Inside a machine column, one carrier holds the drive electronics so that they can be wired on the bench and fitted as a unit. Measure from its middle, y up.

It is screwed to two bars by four M6 screws on 150 x 700 mm. On it sit:

- a cabinet 220 x 370 mm, centred at y = 140, held by the screws of what it contains: three inverters at x = -65, 0 and 65 with M5 at y = 120.5 and 289.5, and a rail with M4 at x = ±85, y = 35;
- a braking resistor, M5 at x = ±89.5, y = -290;
- a cable-chain bracket, M5 at x = -50, y = -129 and -155.

Everything together weighs about 12 kg. There is no access behind it once fitted. Dust, some warmth, vibration from the lift. 40 needed per year.

With no access from behind, every device must screw into the plate itself, so its thickness follows from the threads. At 5 mm an M5 thread has six turns, which holds 12 kg of equipment easily and needs no nuts.

The plate is S235, 220 x 740 mm, laser cut, then drilled and tapped. Its width equals the cabinet's, so the cabinet's back is supported to its edges. Its height puts the four fixing holes, 6.6 mm for M6, 20 mm from top and bottom, clear of cabinet and resistor.

The resistor sits at the bottom, outside the cabinet, so its heat is not shut in with the inverters. Its warm air still rises to the cabinet, but it takes power only while a drive brakes. The plate is zinc plated and not painted: it is protected from rust, and the resistor and bracket still touch metal for earthing. It stays flat, with no bends.

The plate has an earth point of its own, a tapped hole M6 at x = 60, y = -200, between resistor and cabinet. The bars behind it and the cabinet on it are painted, so neither earths it reliably, and without this point a fault in the resistor could make it live. The lead's lug lies on the bare zinc. The lead itself, 4 mm2, is asked of the wiring's designer: it runs up to the earth terminals in the cabinet, through a free membrane of the cable entry.

The part in CadQuery (millimetres):

```python
"""Inverter plate."""

import cadquery as cq

CHAIN_T = 36
CHAIN_R = 100
CHAIN_X = 270
CHAIN_Z = 808
MOUNT_PITCH = (150, 700)
MOUNT_T = 5
MOUNT_W = 220
MOUNT_H = 740
MOUNT_AT = (403, 950)
MOUNT_HOLES = [(s * MOUNT_PITCH[0] / 2, k * MOUNT_PITCH[1] / 2) for s in (-1, 1) for k in (-1, 1)]
INVERTERS, TERMINALS_AT, RESISTOR_AT = [(x, 205) for x in (-65, 0, 65)], (0, 35), (0, -290)
INVERTER_L = 155
RESISTOR_L = 165
DIN_PITCH = 170
PLATE_EARTH = (60, -200)  # protective earth; bars and cabinet are painted


def ends(at, pitch):
    """Two screws, one above the other."""
    return [(at[0], at[1] + s * pitch / 2) for s in (-1, 1)]


def beside(at, pitch):
    return [(at[0] + s * pitch / 2, at[1]) for s in (-1, 1)]


INVERTER_HOLES, RESISTOR_HOLES = [p for at in INVERTERS for p in ends(at, INVERTER_L + 14)], beside(RESISTOR_AT, RESISTOR_L + 14)
CHAIN_AT = (MOUNT_AT[0] - CHAIN_X - 2 * CHAIN_R - CHAIN_T / 2, CHAIN_Z - MOUNT_AT[1])  # the fixed end's seat, on the inverter plate
CHAIN_FOOT = ends((35, 0), 26)
CHAIN_HOLES = [(CHAIN_AT[0] + x, CHAIN_AT[1] + y) for x, y in CHAIN_FOOT]

result = (
    cq.Workplane("XY")
    .rect(MOUNT_W, MOUNT_H)
    .extrude(-MOUNT_T)
    .edges("|Z")
    .fillet(5)
    .pushPoints(MOUNT_HOLES)
    .hole(6.6)
    .pushPoints(INVERTER_HOLES + RESISTOR_HOLES + CHAIN_HOLES)
    .hole(5)  # M5
    .pushPoints(beside(TERMINALS_AT, DIN_PITCH))
    .hole(4)  # M4
    .pushPoints([PLATE_EARTH])
    .hole(6)  # M6
)
```
